Beginners will fly this 70 g toy aircraft into the ground, and sometimes into people. The nose cap touches first.

Requirements:
- Fits over a round foam spigot on the body: 23.6 mm across at its base, 4 mm long, narrowing by 12° a side.
- Continues the body's outline, which is 25.6 mm across at the spigot's base, into a slim jet nose.
- Takes a nose-first hit at 8 m/s, about 2.2 J for the whole aircraft, together with the foam behind it. It must not become a hard point or stay dented.
- Bridges the joint between the body's upper and lower halves, which meet across the spigot.
- The carton leaves 90 mm ahead of the spigot's base.
- Outdoor use, 0 to 40 °C.
- 60,000 a year.

The cap has to give way and spring back, so it is rubber, pressed in a mould. EPDM stands up to sun and weather.

It is 37.5 mm long and hollow, with walls of roughly 1 mm that fold in a crash before the foam takes the full blow. The front 3.5 mm is solid, so the point has some rubber behind it.

The hollow widens all the way to the base, so one core forms it and draws straight out. At the rear it repeats the spigot's 12° taper with 0.05 mm left for glue. That centres the cap and lets it clasp both body halves. The wall at the base is just under 1 mm, which brings the outside flush with the 25.6 mm body. How much of the 2.2 J the cap takes is still to be tested.

The model, in CadQuery:

```python
"""Nose cap. Its tip is at the origin and y points forward, so the spigot's base lies at y = -37.5.

A station is a distance behind the tip.
"""

import math
import cadquery as cq

GLUE = 0.05  # bond line
NOSE_LENGTH, NOSE_RADIUS = 37.5, 12.8
NOSE = [(0.7, 1.1), (8, 4.7), (20, 8.7), (NOSE_LENGTH, NOSE_RADIUS)]  # station, radius
SPIGOT_D, SPIGOT_LENGTH, SPIGOT_TAPER, NOSE_WALL, NOSE_PAD = 23.6, 4, 12, 0.85, 3.5


def tan(degrees):
    return math.tan(math.radians(degrees))


def turned(straight, curved=()):
    """A solid turned about the y axis, from (y, radius) points: a polyline, closed by a spline if there is one."""
    section = cq.Workplane("YZ").polyline([(y, -r) for y, r in straight])
    if curved:
        section = section.spline([(y, -r) for y, r in [*curved, straight[0]]], includeCurrent=True)
    return section.close().revolve(360, (0, 0, 0), (1, 0, 0))


def nose_form():
    return turned(
        [(-NOSE[0][0], NOSE[0][1]), (-0.2, 0.7), (0, 0), (-NOSE_LENGTH, 0), (-NOSE_LENGTH, NOSE_RADIUS)],
        [(-s, r) for s, r in NOSE[-2:0:-1]],
    )


def nose_room():
    seat = SPIGOT_D / 2 + GLUE
    inside = [(-NOSE_PAD, 0), (-NOSE_PAD - 0.6, 1.9), *[(-s, r - NOSE_WALL - 0.05) for s, r in NOSE[1:-1]], (-27, 9.6)]
    return turned([
        *inside,
        (SPIGOT_LENGTH - NOSE_LENGTH, seat - SPIGOT_LENGTH * tan(SPIGOT_TAPER)),
        (-NOSE_LENGTH, seat),
        (-NOSE_LENGTH, 0),
    ])


def make_nose_cap():
    return nose_form().cut(nose_room())


result = make_nose_cap()
```
